Air tanks made of 4 mm steel wall need a sound G1/8 connection, since the wall is too thin to tap. The part sits in a 16 mm round hole in that wall. From outside it takes a push-in fitting with 6 mm of thread, a 13 mm hexagon and its own O-ring under that, or a gauge stem that reaches 10 mm in, with thread on the first 8 mm and a thin plain end. In most of them a strainer disc, 9 mm in diameter and 4.5 mm thick, has to stay in place behind the fitting. The joint to the tank must be tight at 6.9 bar, and about 8 litres of free air a minute pass through. We use 600 a year.

It is a small turned plug in S235, which welds to the tank. A 15.8 mm spigot enters the 16 mm hole, and a 20 mm head, 4 mm high, rests on the wall. The weld runs around the foot of the head, so the flat outer face where the fitting seals, 4 mm off the wall, stays clear of a bead that is kept lower than the head. The thread is cut after welding, because heat would distort it.

The bore is blind. Its 8.8 mm core is drilled 10.5 mm deep and threaded for 9, enough for the gauge stem. With the fitting 6 mm in, exactly 4.5 mm remain below it, so the fitting holds the strainer on the floor of the bore, and the 9 mm disc is squeezed slightly in the core. A 2.5 mm passage leads on into the tank. The spigot leaves 3 mm of metal around the thread.

The model, in FreeCAD:

```python
"""Port socket."""

import FreeCAD as App
import Part
from FreeCAD import Vector
from math import radians, tan

PORT = 9.73
PORT_CORE = 8.8
PORT_THREAD = 9
PORT_DRILL = 10.5
PASSAGE_D = 2.5
SOCKET_D = 20
SOCKET_H = 4
SOCKET_SPIGOT_D = 15.8
SOCKET_L = 15
POINT = tan(radians(31))  # a drill's point is this much of its radius long


def boss(d, z0, z1):
    """A cylinder on the z axis, between two heights."""
    return Part.makeCylinder(d / 2, abs(z1 - z0), Vector(0, 0, min(z0, z1)))


def drilled(d, depth):
    """A blind hole with its point, down from the origin."""
    point = d / 2 * POINT
    tip = Part.makeCone(0, d / 2, point, Vector(0, 0, -depth - point))
    return boss(d, 0, -depth).fuse(tip)


def tapped(d, core, thread, depth):
    return drilled(core, depth).fuse(boss(d, 0, -thread))


socket = boss(SOCKET_D, 0, -SOCKET_H)
socket = socket.fuse(boss(SOCKET_SPIGOT_D, -SOCKET_H, -SOCKET_L))
socket = socket.cut(tapped(PORT, PORT_CORE, PORT_THREAD, PORT_DRILL))
socket = socket.cut(boss(PASSAGE_D, 0, -SOCKET_L))

result = socket.removeSplitter()
Part.show(result)
```
